A doorway flood barrier has two steel half frames that slide apart, under a stretched rubber skin. This piece backs the skin on the right half and must lap the left half's sheet at every width. Measure from the right frame's outer edge and from the front plane of its tubes. The outer upright covers 0 to 25.4 mm. The frame is 659 mm high, with rails at 35 to 60 mm and 634 to 659 mm above its underside. The left sheet slides past with its front face 2.82 mm ahead of the tube plane; its free edge stands 97 mm from the datum edge when closed and 224 mm at the widest use. A moving foot channel reaches 10 mm up the front. Water presses with up to 5.7 kPa, and no edge may cut the skin. 2,000 are needed a year.

The sheet has to be fixed at one side and stand clear of a moving sheet over the rest. I laser cut it from 1.52 mm mild steel, brush its edges round, bend it on the brake, weld it and powder coat it.

It starts 7 mm inside the frame's edge. A 40 mm flat land lies on the upright and the rail ends for welding. A 7° ramp then lifts it by 3.62 mm, which leaves 0.8 mm to the sliding sheet before coating. The ramp ends 77 mm from the frame's edge, so the other sheet, at 97 mm, never reaches it.

At 370 mm wide it still laps its neighbour by 153 mm at the widest use. Its height of 636 mm, centred on the frame, leaves 1.5 mm above the foot channel. The four corners have an 8 mm radius to spare the skin, and the bends have a 2 mm inside radius. Square edges, as the laser leaves them, could cut the skin, so they are brushed to a radius of 0.5 mm all round on both faces before the sheet is bent.

The model, in CadQuery:

```python
"""Outer sheet.

x runs inward from the sheet's welded edge, 7 mm inside the frame's outer edge.
z = 0 is the front plane of the tubes, and y = 0 is the middle of the frame's height.
"""

from math import radians, tan
import cadquery as cq

HEIGHT = 673
SKIN = 7
SHOE_H = 10
SHEET_T = 1.52
SHEET_R = 8
EDGE_R = 0.5  # brushed before bending, to spare the skin
OUTER_SHEET_W = 370
LAND, JOGGLE_ANGLE, JOGGLE_R, SHEET_PLAY = 40, 7, 2, 0.8
INNER_JOGGLE = 1.3  # from the tube plane to the back of the left sheet
OUTER_JOGGLE = INNER_JOGGLE + SHEET_T + SHEET_PLAY
SHEET_H = HEIGHT - 2 * (SKIN + SHOE_H + 1.5)
width = OUTER_SHEET_W
joggle = OUTER_JOGGLE

ramp = LAND + joggle / tan(radians(JOGGLE_ANGLE))
miter = SHEET_T / 2 * tan(radians(JOGGLE_ANGLE / 2))

# corners of the bends on the lower and upper face
low_1, low_2 = (LAND + miter, 0), (ramp + miter, joggle)
top_1, top_2 = (LAND - miter, SHEET_T), (ramp - miter, joggle + SHEET_T)


def bend_edge(point):
    return cq.selectors.NearestToPointSelector((point[0], 0, point[1]))


result = (
    cq.Workplane("XZ")
    .polyline([
        (0, 0), low_1, low_2, (width, joggle),
        (width, joggle + SHEET_T), top_2, top_1, (0, SHEET_T),
    ])
    .close()
    .extrude(SHEET_H / 2, both=True)
    # inside and outside of the bends
    .edges(bend_edge(top_1) + bend_edge(low_2))
    .fillet(JOGGLE_R)
    .edges(bend_edge(low_1) + bend_edge(top_2))
    .fillet(JOGGLE_R + SHEET_T)
    # corners of the sheet
    .edges("|Z")
    .fillet(SHEET_R)
    # brushed edges; from the welded edge each fillet runs on round its whole face
    .edges("|Y and <X")
    .fillet(EDGE_R)
)
```
